Design the port block of a solvent-waste bottle closure, 1,000 a year: three 1/4-28 flat-bottom ports (seat 6.4 to 8.5 mm deep, 3.2 mm tube, 10 mm nuts, 0.4 N m) and four 1/8-27 NPT ports (7 mm of thread, fittings 15 mm across corners, 1 N m), the vent highest.

Heights count from the back of the gasket below it, which is 3.25 mm thick, 40.5 mm outside and 26.3 mm in the bore, with a 24.6 mm rib 1 mm thick at its back to hang by. A screw collar drops over from above. Its seat is 42.4 mm. Its shoulder spans heights 2.3 to 4.6, with a 39.4 mm opening and two springy flats 38.1 mm apart, from which the block hangs. The bottle bore is 27 mm or more.

The collar clamps with 165 N. Stay under 39 mm high. Expect acetonitrile, alcohols and 121 °C steam.

The 39.4 mm opening limits everything above the flange, so the body is 37.6 mm. Seven parallel fittings would collide on it. A 40° cone with six ports square to it spreads them, and the vent takes an axial boss on top.

Polypropylene suits the solvents and steam. The roof is 10 mm thick to hold the tapered threads, too thick to mould well, so the block is turned from rod and its ring ports are machined on an indexer.

The small ports have a flat floor 7.4 mm down, with an undercut above it where the thread runs out. All ports meet in a 21 mm room that drains through the spigot.

A 41.8 mm flange, 2 mm thick, takes the clamp load and leaves 0.3 mm of play. The 38.8 mm bead catches the flats by 0.35 mm a side. The 26.5 mm spigot has a 25 mm groove for the gasket's rib and a tapered tip that finds the bottle's bore. The boss wall, 1.2 mm beside its thread, is the weak spot.

The part in OpenSCAD (millimetres):

```openscad
// Manifold.

$fn = 96;
EPS = 0.1;

EDGE_R = 0.5;
EDGE_BREAK = 0.2;
RAMP = 30;  // to the axis, of lead-ins and of the bead's underside
SHOULDER_T = 2.3;
CATCH_AF = 38.1;
FLANGE_D = 41.8;
FLANGE_T = 2;
PLAY = 0.3;  // the collar's end play between flange and bead
BODY_D = 37.6;
BODY_H = 9.7;  // its height counts from the collar's top, as do the bead's
BEAD_D = 38.8;  // snaps between the collar's flats
BEAD_LAND = 1.5;
BEAD_H = 3.3;
BEAD_R = 1.5;
SLOPE = 40;  // of the roof; the ring ports stand square to it
BOSS_D = 12.7;
BOSS_H = 5;
SPIGOT_D = 26.5;  // enters GL45 necks with bores from 27
SPIGOT_L = 6;
SPIGOT_LEAD = 1.5;
GROOVE_D = 25;  // takes the gasket's rib; the lip under it slopes to drain
GROOVE_W = 2;
LIP_H = 0.5;
ROOM_D = 21;  // the room that all ports open into
ROOF_T = 10;
VENT_D = 6.5;  // from the boss into the room
PORTS = 3;
NPT_D = 10.24;
NPT_TAPER = 1 / 16;
NPT_DRILL = 8.7;
NPT_L = 8.7;
BOSS_DRILL_L = 11.5;
NPT_CIRCLE = 28;
NPT_START = -20;
NPT_SINK = 11.6;
BOSS_SINK = 11;
UNF_D = 6.35;
UNF_FLOOR = 7.4;  // the ferrule's seat, which bears the nut's thrust
RELIEF_D = 6.5;  // undercut above the floor, so that a fully threaded plug reaches it
RELIEF_W = 2.8;
UNF_BORE = 3.3;  // passes 1/8 inch tube
UNF_CIRCLE = 30.4;
UNF_START = NPT_START + 180 / PORTS;
UNF_SINK = 7;
SINK_ANGLE = 90;
DRILL_ANGLE = 118;
BEAD_Z = FLANGE_T + PLAY + SHOULDER_T;  // where the collar's top meets the bead
EAVES_Z = BEAD_Z + BODY_H;

// Height of the roof at diameter d, or of a cone so deep under it.
function roof_z(d, depth = 0) =
    EAVES_Z + (BODY_D - d) / 2 * tan(SLOPE) - depth / cos(SLOPE);

// Height of the bead's underside at diameter d.
function ramp_z(d) = BEAD_Z + (d - CATCH_AF) / 2 / tan(RAMP);

// Major diameter of a tapered port so deep under its face.
function npt_d(depth) = NPT_D - depth * NPT_TAPER;

TOP_Z = roof_z(BOSS_D) + BOSS_H;
SPIGOT_TIP_D = SPIGOT_D - 2 * SPIGOT_LEAD * tan(RAMP);
PORT_THROUGH = ROOF_T + 1.5;

function xy(p) = [p[0], p[1]];
function unit(v) = v / norm(v);

// Arc of radius r in the corner p between the points a and b.
function fillet(a, p, b, r) =
    let (
        u = unit(a - p),
        v = unit(b - p),
        half = acos(u * v) / 2,
        centre = p + unit(u + v) * r / sin(half),
        side = sign(u[1] * v[0] - u[0] * v[1]),
        start = atan2(-u[1], -u[0]) - 90 * side,
        turn = 180 - 2 * half,
        steps = ceil(turn / 10)
    )
    [for (k = [0 : steps])
        let (t = start + side * turn * k / steps)
        centre + r * [cos(t), sin(t)]];

// Outline through points [x, y] and rounded corners [x, y, radius].
function rounded(points) =
    let (n = len(points))
    [for (i = [0 : n - 1])
        let (p = points[i])
        each len(p) == 2
            ? [p]
            : fillet(xy(points[(i + n - 1) % n]), xy(p), xy(points[(i + 1) % n]), p[2])];

module section() {
    polygon(rounded([
        // spigot
        [ROOM_D / 2, EDGE_BREAK - SPIGOT_L],
        [ROOM_D / 2 + EDGE_BREAK, -SPIGOT_L],
        [SPIGOT_TIP_D / 2, -SPIGOT_L],
        [SPIGOT_D / 2, SPIGOT_LEAD - SPIGOT_L],
        [SPIGOT_D / 2, -GROOVE_W - LIP_H],
        // gasket groove
        [GROOVE_D / 2, -GROOVE_W],
        [GROOVE_D / 2, 0],
        // flange
        [FLANGE_D / 2 - EDGE_BREAK, 0],
        [FLANGE_D / 2, EDGE_BREAK],
        [FLANGE_D / 2, FLANGE_T - EDGE_BREAK],
        [FLANGE_D / 2 - EDGE_BREAK, FLANGE_T],
        // the collar's journal
        [BODY_D / 2, FLANGE_T, EDGE_R],
        [BODY_D / 2, ramp_z(BODY_D)],
        // bead
        [BEAD_D / 2, ramp_z(BEAD_D), BEAD_R],
        [BEAD_D / 2, BEAD_Z + BEAD_LAND, BEAD_R],
        [BODY_D / 2, BEAD_Z + BEAD_H],
        // roof
        [BODY_D / 2, EAVES_Z, EDGE_R],
        [BOSS_D / 2, roof_z(BOSS_D), EDGE_R],
        // boss
        [BOSS_D / 2, TOP_Z, EDGE_R],
        [VENT_D / 2, TOP_Z],
        // room
        [VENT_D / 2, roof_z(VENT_D, ROOF_T)],
        [ROOM_D / 2, roof_z(ROOM_D, ROOF_T), EDGE_R]
    ]));
}

// A ring of ports, with z pointing out of each mouth.
module ring(circle, start) {
    for (k = [0 : PORTS - 1])
        rotate([0, 0, start + k * 360 / PORTS])
            translate([circle / 2, 0, roof_z(circle)])
                rotate([0, SLOPE, 0])
                    children();
}

module bore(d, depth) {
    translate([0, 0, -depth])
        cylinder(d = d, h = depth);
}

module countersink(d) {
    rotate_extrude()
        polygon([
            [0, -d / 2 / tan(SINK_ANGLE / 2)],
            [d / 2, 0],
            [d / 2, EPS],
            [0, EPS]
        ]);
}

module npt_taper() {
    translate([0, 0, -NPT_L])
        cylinder(d1 = npt_d(NPT_L), d2 = NPT_D, h = NPT_L);
}

module boss_port() {
    countersink(BOSS_SINK);
    npt_taper();
    rotate_extrude()
        polygon([
            [0, -BOSS_DRILL_L - NPT_DRILL / 2 / tan(DRILL_ANGLE / 2)],
            [NPT_DRILL / 2, -BOSS_DRILL_L],
            [NPT_DRILL / 2, 0],
            [0, 0]
        ]);
}

module npt_port() {
    countersink(NPT_SINK);
    npt_taper();
    bore(NPT_DRILL, PORT_THROUGH);
}

module unf_port() {
    countersink(UNF_SINK);
    bore(UNF_D, UNF_FLOOR);
    bore(UNF_BORE, PORT_THROUGH);
    translate([0, 0, -UNF_FLOOR])
        cylinder(d = RELIEF_D, h = RELIEF_W);
}

module manifold() {
    difference() {
        rotate_extrude($fn = 144)
            section();
        translate([0, 0, TOP_Z])
            boss_port();
        ring(NPT_CIRCLE, NPT_START)
            npt_port();
        ring(UNF_CIRCLE, UNF_START)
            unf_port();
    }
}

manifold();
```
